Two long M4 screws hold a pump head on its drive, and users undo them by hand to change heads. The screw's own head is too small to grip well. This part enlarges it.
- Screw head: round steel, 7 mm across and 6.4 mm high, knurled round its side.
- The underside of the steel head bears on the flat front of the pump head. It must stay bare, so that steel carries the clamping force.
- Hand torque is up to 0.5 N m, and the part must not slip on the steel.
- It is used indoors at 0 to 40 °C and wiped with 70% ethanol.
- Each pump has two, which makes 6,000 a year.

I mould the cap in PA6 straight over the knurled head. The plastic fills the knurl, so nothing has to be pressed or glued. At 0.5 N m the shear round the head is 500 / (2π × 3.5² × 6.4) = 1.0 MPa, which is little for nylon.

The cap is 10 mm across at its foot, between its ribs, which leaves about 1.5 mm of plastic round the steel. It is 10 mm high, 3.6 mm more than the head, to give the fingers length.

Smooth sides would fall short. Finger and thumb would each have to drag the rim round with 500 / 10 = 50 N at full torque, and at a friction of about 0.5 that takes a pinch of 100 N. Many users manage only about 70 N, so their fingers would slip at 70 × 0.5 × 10 = 350 N mm, or 0.35 N m. The sides therefore have twelve ribs for the fingers to push on, 8.5 mm long, 1 mm wide at the foot and standing 0.8 mm proud.

The ribs make the cap 11.6 mm across, so the same pinch carries 70 × 0.5 × 11.6 = 406 N mm by friction. The other 94 N mm take a push of 94 / 11.6 = 8 N from each finger on the ribs' flanks. A fingertip covers at least two ribs, so the flanks see 8 / (2 × 8.5 × 0.8) = 0.6 MPa. The pinch itself presses the flesh in between them at about 70 / (8 × 8.5) = 1.0 MPa, so the grip holds to 0.5 N m.

Its foot ends level with the underside of the steel head. The steel therefore reaches the pump's face, and the nylon can't creep under the screw's tension and let it go slack.

The sides and the ribs have 1° of draft and the outer rim is rounded to 1 mm. A slot 1.2 mm wide and 1.5 mm deep crosses the end, and runs out between two ribs on each side.

CAD program (CadQuery, mm):

```python
"""Thumb cap."""

import cadquery as cq

THUMB_HEAD = (7, 6.4)
CAP_D, CAP_H = 10, 10
RIBS, RIB_W, RIB_H, RIB_L = 12, 1, 0.8, 8.5  # for the fingers to push on

cap = (
    cq.Workplane("XY")
    .circle(CAP_D / 2)
    .extrude(CAP_H, taper=1)
    .faces(">Z")
    .edges()
    .fillet(1)
)
ribs = (
    cq.Workplane("XY")
    .polarArray(CAP_D / 2, 180 / RIBS, 360, RIBS)  # half a pitch round, clear of the slot
    .rect(2 * RIB_H, RIB_W)
    .extrude(RIB_L, taper=1)
)
slot = cq.Workplane("XY", origin=(0, 0, CAP_H)).rect(1.2, CAP_D).extrude(-1.5)
d, high = THUMB_HEAD
thumb_head = cq.Workplane("XY").circle(d / 2).extrude(high)

result = cap.union(ribs).cut(slot).cut(thumb_head)
```
